This piece ties a toothed belt to the block that lifts a sampling arm, and must pass on 24 N along the belt without slip. The block's flat face has two M3 threads, 5 mm to either side of the datum along the belt; the belt, 6 mm wide and 1.33 mm thick over its teeth, lies with its back on that face, its middle 7 mm to one side. On that side a fixed plate passes 12 mm from the datum, and the belt's other run passes 12 mm in front of the face. The block travels 105 mm in a dry case; 150 are needed a year.

With friction of 0.3 on both faces of the belt, 24 N needs 40 N of squeeze. Two M3 screws give that easily, so a plain groove does without cut teeth.

The clamp is a small plate of 14.5 × 18 × 5 mm, milled from aluminium flat bar. Its groove is 1.03 mm deep against a belt of 1.33, so the teeth are pressed by 0.3 mm when the plate meets the block. The groove is open on the outer side and leaves 0.3 mm beside the belt's inner edge. Nine belt pitches lie under the 18 mm length.

The plate ends 10.5 mm from the datum, 1.5 short of the fixed plate. With 3 mm screw heads it stands 8 mm high, clear of the other run. The screws pass 3.4 mm holes.

The model, in CadQuery:

```python
"""Belt clamp. Squeezes the belt's back against the lift block; from the datum, z runs out of the block's face, x towards the belt and y along it."""

import cadquery as cq

LIFT_BELT_Y = 163
BLOCK_H = 24
CLAMP_Y = 156
CLAMP_SCREWS = (-5, 5)
CLAMP_T = 5
GT2 = dict(name="GT2", pitch=2, width=6, back=0.38, land=0.25, tooth=0.7, pulley=16)  # carries 26 N
CLEAR = {3: 3.4, 4: 4.5, 5: 5.5, 6: 6.6}


def block(x0, x1, y0, y1, z0, z1):
    return cq.Workplane("XY", origin=(x0, y0, z0)).box(x1 - x0, y1 - y0, z1 - z0, centered=False)


clamp = (
    block(-4, LIFT_BELT_Y - CLAMP_Y + GT2["width"] / 2 + 0.5, CLAMP_SCREWS[0] - 4, CLAMP_SCREWS[1] + 4, 0, CLAMP_T)
    .cut(block(LIFT_BELT_Y - CLAMP_Y - GT2["width"] / 2 - 0.3, 20, -BLOCK_H, BLOCK_H, 0, GT2["back"] + GT2["land"] + GT2["tooth"] - 0.3))
    .faces(">Z")
    .workplane(origin=(0, 0, CLAMP_T))
    .pushPoints([(0, y) for y in CLAMP_SCREWS])
    .hole(CLEAR[3])
)

result = clamp
```
